- Shuts the inlet of a vacuum pump when it stops, so that air can't run back into the customer's chamber.
- Seat above: a flat lip, 36 mm inside and 38 mm outside, facing down. A 1.5 mm rubber facing, cut to suit this part, is squeezed 0.3 mm against it.
- Piston stem below, on the same axis: 7.95 mm diameter, with flats 5.9 mm apart and 3.5 mm long. Its end stands 5.2 mm below the lip when shut, and has an M4 thread.
- The M4 screw comes from above, with a sealing ring 8 mm across. The piston can't be reached then, so this part must hold it.
- Spring: 19 mm inside, 22 mm outside, pushing up with 28 N when shut. Its top is level with the stem's end.
- Chamber: 52 mm bore; travel 10 mm.
- Shut, it may have vacuum above and 1.35 bar absolute below.
- Wet gas; 1,000 a year.

With the valve shut, pressure pushes the disc up with 0.135 × π/4 × 38² = 153 N, and the spring adds 28 N. Both help it to seal.

A diameter of 42 mm carries the rubber 2 mm past the lip and leaves 5 mm all round for gas in the chamber. The stem's height and the squeezed facing leave 4 mm for the plate. Bending stress from the pressure is about 1.24 × 0.135 × 19² / 4² = 3.8 N/mm², and roughly double that at the screw hole. That is little for 6061-T6, which also needs no plating against wet gas.

Underneath, an 18 mm hub centres the spring with 0.5 mm to spare each side. A slot 6 mm wide and 3 mm deep runs across the hub and takes the stem's flats. Two 3 mm holes in the top take a pin spanner, which holds disc and piston together while the screw is turned. They lie at right angles to the slot, over solid hub, and clear the sealing ring by 1 mm.

The disc is turned from bar, then slotted and drilled.

The part in CadQuery (millimetres):

```python
"""Valve disc, top up. z = 0 is the plate's underside, which rests on the stem's end, 5.2 mm below the seat's lip when shut. Its slot takes the stem's flats, so a pin spanner in the disc holds the piston while the screw is turned."""

from math import radians, tan
import cadquery as cq

DISC_D = 42
DISC_T = 4
DISC_HUB = 3
STEM_FLATS = 6
POINT = tan(radians(20))  # slope of a drill's point

DISC_OUTSIDE, DISC_HOLE = [(9, -DISC_HUB), (9, 0), (DISC_D / 2, 0), (DISC_D / 2, DISC_T)], 4.5

disc = (
    cq.Workplane("XZ")
    .polyline([(DISC_HOLE / 2, -DISC_HUB), *DISC_OUTSIDE, (DISC_HOLE / 2, DISC_T)])
    .close()
    .revolve(360, (0, 0, 0), (0, 1, 0))
)

# slot for the stem
slot = cq.Workplane("XY", origin=(0, 0, -DISC_HUB)).slot2D(26, STEM_FLATS).extrude(DISC_HUB)
disc = disc.cut(slot)

# pin spanner
PIN_D, PIN_DEPTH, PIN_CIRCLE = 3, 3, 13
drill = (
    cq.Workplane("XZ")
    .moveTo(0, DISC_T)
    .lineTo(PIN_D / 2, DISC_T)
    .lineTo(PIN_D / 2, DISC_T - PIN_DEPTH)
    .lineTo(0, DISC_T - PIN_DEPTH - PIN_D / 2 * POINT)
    .close()
    .revolve(360, (0, 0, 0), (0, 1, 0))
)
for y in (PIN_CIRCLE / 2, -PIN_CIRCLE / 2):
    disc = disc.cut(drill.translate((0, y, 0)))

result = disc
```
